Five poles, 16 mm apart in the order line, neutral, earth, neutral, line, must pass through an earthed 1 mm steel wall, and this insulator carries them and beds two cables, each pressed on it with about 150 N. Heights run from the row of M5 clamp screws, depths from the wall's outer face: the wall has a window 82.7 x 24.1 centred 4.2 below the row, M3 threads 21.5 below it at 37.5 either side, and four M3 cable-saddle screws 33.5 below it at 5 and 27 either side; each pole is an L-shaped brass bar 11.2 x 2, its clamp face 1.5 outside, its tail 9 below the row and ending 25.5 inside, with an M5 stud 20 inside for ring lugs up to 11 wide, and the clamp screws' tips reach 5.7 inside. Cores of 6 mm² need 23 mm between saddles and poles to fan out, a cover leaves room down to 41 below the row, and 10,000 a year come from two-part moulds.

The body touches live metal and warm clamps, so it is of flame-retardant PBT with 30% glass.

The block through the window is 82.2 x 23.6, 0.25 clear all round. Barriers 2.2 thick at their roots part the poles outside. Inside they reach 32 deep, past the studs and the lugs' barrels, and also stop the lugs turning when their nuts are tightened.

Each bar's tail runs through a close sleeve. Closed wells 6.3 deep cover the clamp screws' tips, so they can't touch wires behind.

Outside, a 1.5 mm apron lines the steel down to 40 below the screws, so the fanned-out cores lie on plastic. The barriers end 7 below the row, which leaves the 23 mm to the saddles. Under each saddle two teeth, 0.7 high and 5 apart, bite the sheath.

Pockets open outward and channels inward, so two mould halves form everything.

The part in FreeCAD (millimetres):

```python
"""Terminal body."""

import math

import FreeCAD as App
import Part
from FreeCAD import Vector

CLEAR = {3: 3.4, 4: 4.5, 5: 5.5, 8: 9}
ROOT_R = 0.5  # inside corners of the mouldings
POLE_PITCH = 16
POLE_XS = [k * POLE_PITCH for k in range(-2, 3)]
APRON, APRON_T, APRON_R = [(33, -40), (42.75, -26), (42.75, 8.6)], 1.5, 1  # half the block's plate, which lines the wall under the cores
BARRIER_T, BARRIER_R = 2.2, 0.6
BARRIER_FROM, BARRIER_TO, BARRIER_LEVEL = -7, 8, 7  # outside the case, round the clamps
BARRIER_REACH = 32  # inside it, past the studs and the barrels of their lugs
BAY_W, BAY_L, BAY_Y = POLE_PITCH - BARRIER_T, 20, -3.8  # each pole's pocket
BLOCK_L, BLOCK_W, BLOCK_Y = len(POLE_XS) * POLE_PITCH + BARRIER_T, 23.6, -4.2  # where it passes the wall
BLOCK_DECK, BLOCK_BACK = -0.5, -3.5  # levels of the two faces of the pockets' floor
BLOCK_SCREWS = [(x, -21.5) for x in (-37.5, 37.5)]
SHROUD_D, SHROUD_L = 9.6, 5
SCREW_WELL = (5.6, 5.8, 6.3)  # in each shroud: floor, mouth, depth
BAR_W = 11.2
BAR_T = 2
BAR_KNEE = 9
BAR_TAIL = 25.5
COLLAR_WELL = (7.4, 7.5, 2.2)
BAR_PLAY, SLEEVE_REACH, SLEEVE_WALL = 0.2, 8.5, 1.7  # of its tail in the body's sleeve
CABLE_XS = [POLE_XS[1], POLE_XS[3]]  # in line with the neutrals, so that no core crosses another
FAN_OUT = 23  # from the saddles to the barriers: a 6 mm2 core steps one pole aside in 22.6, at an inner radius of two diameters
SADDLE_W = 7
SADDLE_Y = BARRIER_FROM - FAN_OUT - SADDLE_W / 2
SADDLE_SCREW_PITCH = 22
SADDLE_SCREWS = [(x + side * SADDLE_SCREW_PITCH / 2, SADDLE_Y) for x in CABLE_XS for side in (-1, 1)]
TOOTH_W, TOOTH_H, TOOTH_L, TOOTH_PITCH = 1.2, 0.7, 12, 5  # one in the saddle's arch presses the sheath between two on the apron


def both_halves(half):
    """A symmetric run of points, from its right half."""
    return [(-across, up) for across, up in reversed(half)] + half


def rectangle(length, width, y, inset=0):
    """The corners of a rectangle centred on x = 0, counterclockwise, drawn in by the inset."""
    across, up = length / 2 - inset, width / 2 - inset
    return [(-across, y - up), (across, y - up), (across, y + up), (-across, y + up)]


def corner_centres(corners, radius):
    """The centres of the arcs that round a convex polygon's corners."""
    points = [Vector(x, y, 0) for x, y in corners]
    centres = []
    for i, corner in enumerate(points):
        back = (points[i - 1] - corner).normalize()
        ahead = (points[(i + 1) % len(points)] - corner).normalize()
        centre = corner + (back + ahead) * (radius / back.cross(ahead).Length)
        centres.append((centre.x, centre.y))
    return centres


def rounded_wire(centres, radius, level):
    """The outline round equal circles, whose centres run counterclockwise."""
    up = Vector(0, 0, 1)
    points = [Vector(x, y, level) for x, y in centres]
    arcs = []
    for i, centre in enumerate(points):
        before = (centre - points[i - 1]).normalize()
        after = (points[(i + 1) % len(points)] - centre).normalize()
        normals = (before.cross(up), (before - after).normalize(), after.cross(up))
        arcs.append([centre + normal * radius for normal in normals])
    edges = []
    for arc, following in zip(arcs, arcs[1:] + arcs[:1]):
        edges.append(Part.Arc(*arc).toShape())
        edges.append(Part.LineSegment(arc[-1], following[0]).toShape())
    return Part.Wire(edges)


def drafted(centres, radius, level, height, taper):
    """A rounded profile extruded from that level, narrowing by the taper in degrees."""
    end_radius = radius - abs(height) * math.tan(math.radians(taper))
    sections = [rounded_wire(centres, radius, level), rounded_wire(centres, end_radius, level + height)]
    return Part.makeLoft(sections, True, True)


def round_roots(solid, level):
    """Rounds the roots of all that stands on a moulding's flat face at that level."""
    flats = [f for f in solid.Faces if f.BoundBox.ZLength < 0.01 and abs(f.CenterOfMass.z - level) < 0.01]
    deck = max(flats, key=lambda f: f.Area)
    outer = deck.OuterWire
    return solid.makeFillet(ROOT_R, [e for wire in deck.Wires if not wire.isSame(outer) for e in wire.Edges])


def well(floor_d, mouth_d, depth):
    """The room in a moulded cup, rounded at its floor."""
    room = Part.makeCone(floor_d / 2, mouth_d / 2, depth)
    return room.makeFillet(ROOT_R, [min(room.Edges, key=lambda e: e.CenterOfMass.z)])


def bend_room():
    """The pocket in the terminal body's deck for a bar's bend."""
    length, width = BAR_W + BAR_PLAY + ROOT_R, 2 * BAR_T + BAR_PLAY + ROOT_R
    room = Part.makeBox(length, width, BAR_T, Vector(-length / 2, -width / 2, -BAR_T))
    return room.makeFillet(ROOT_R / 2, [e for e in room.Edges if e.CenterOfMass.z < -0.01])


def clamp_bay():
    """A pole's pocket outside the case, for its bar and clamp."""
    corner_r = 2 * ROOT_R
    bay = drafted(rectangle(BAY_W, BAY_L, BAY_Y, corner_r), corner_r, BLOCK_DECK, BARRIER_LEVEL - BLOCK_DECK, -1)
    return bay.makeFillet(ROOT_R, [e for e in bay.Edges if e.CenterOfMass.z < BLOCK_DECK + 0.01])


def stud_bay():
    """A pole's channel inside the case, for its stud and lugs; it takes a socket spanner."""
    foot = (BAY_W + 0.6) / 2
    head = foot - (BARRIER_REACH + BLOCK_BACK) / math.tan(math.radians(89.4))
    channel = [(-foot, -BARRIER_REACH), (foot, -BARRIER_REACH), (head, BLOCK_BACK), (-head, BLOCK_BACK)]
    points = [Vector(x, -BLOCK_W, z) for x, z in channel]
    bay = Part.Face(Part.makePolygon(points + points[:1])).extrude(Vector(0, 2 * BLOCK_W, 0))
    top = [e for e in bay.Edges if e.CenterOfMass.z > BLOCK_BACK - 0.01 and e.Length > 1.5 * BLOCK_W]
    return bay.makeFillet(ROOT_R, top)


def at_poles(shape, y=0, z=0):
    """A copy of the shape at each pole."""
    return [shape.translated(Vector(x, y, z)) for x in POLE_XS]


body = drafted(corner_centres(both_halves(APRON), APRON_R), APRON_R, 0, APRON_T, 1)
barriers = drafted(
    rectangle(BLOCK_L, BARRIER_TO - BARRIER_FROM, (BARRIER_FROM + BARRIER_TO) / 2, BARRIER_R),
    BARRIER_R, APRON_T, BARRIER_LEVEL - APRON_T, 1,
)
body = round_roots(body.fuse(barriers).removeSplitter(), APRON_T)

teeth = []  # teeth under the saddles
for x in CABLE_XS:
    for y in (SADDLE_Y - TOOTH_PITCH / 2, SADDLE_Y + TOOTH_PITCH / 2):
        reach = (TOOTH_L - TOOTH_W) / 2
        teeth.append(drafted([(x - reach, y), (x + reach, y)], TOOTH_W / 2, APRON_T, TOOTH_H, 10))
block = drafted(rectangle(BLOCK_L, BLOCK_W, BLOCK_Y, BARRIER_R), BARRIER_R, 0, -BARRIER_REACH, 0.6)
body = body.multiFuse(teeth + [block]).removeSplitter()

body = body.cut(at_poles(clamp_bay())).cut(at_poles(stud_bay()))
# shrouds round the screws' tips
shroud = Part.makeCone(SHROUD_D / 2, SHROUD_D / 2 + 0.1, SHROUD_L)
body = body.multiFuse(at_poles(shroud, z=BLOCK_BACK - SHROUD_L)).removeSplitter()
body = body.makeFillet(
    ROOT_R,
    [e for e in body.Edges if abs(e.CenterOfMass.z - BLOCK_BACK) < 0.01 and isinstance(e.Curve, Part.Circle)],
)

sections = []  # sleeve round the bars' tails
for level in (BLOCK_BACK, -SLEEVE_REACH):
    inset = (BLOCK_BACK - level) * math.tan(math.radians(1))
    corners = rectangle(BLOCK_L - BARRIER_T, BAR_T + 2 * SLEEVE_WALL, -BAR_KNEE, inset)
    sections.append(Part.makePolygon([Vector(x, y, level) for x, y in corners + corners[:1]]))
body = body.fuse(Part.makeLoft(sections, True, True)).removeSplitter()

slot_l, slot_w = BAR_W + BAR_PLAY, BAR_T + BAR_PLAY
slot = Part.makeBox(slot_l, slot_w, BAR_TAIL, Vector(-slot_l / 2, -slot_w / 2, -BAR_TAIL))
body = body.cut(at_poles(slot, -BAR_KNEE, BLOCK_DECK))
body = body.cut(at_poles(bend_room(), -BAR_KNEE + BAR_T / 2, BLOCK_DECK))
for floor_d, mouth_d, depth in (SCREW_WELL, COLLAR_WELL):
    body = body.cut(at_poles(well(floor_d, mouth_d, depth), z=BLOCK_DECK - depth))
body = body.cut([
    Part.makeCylinder(CLEAR[3] / 2, 2 * BARRIER_REACH, Vector(x, y, -BARRIER_REACH))
    for x, y in BLOCK_SCREWS + SADDLE_SCREWS
])

result = body.removeSplitter()
Part.show(result)
```
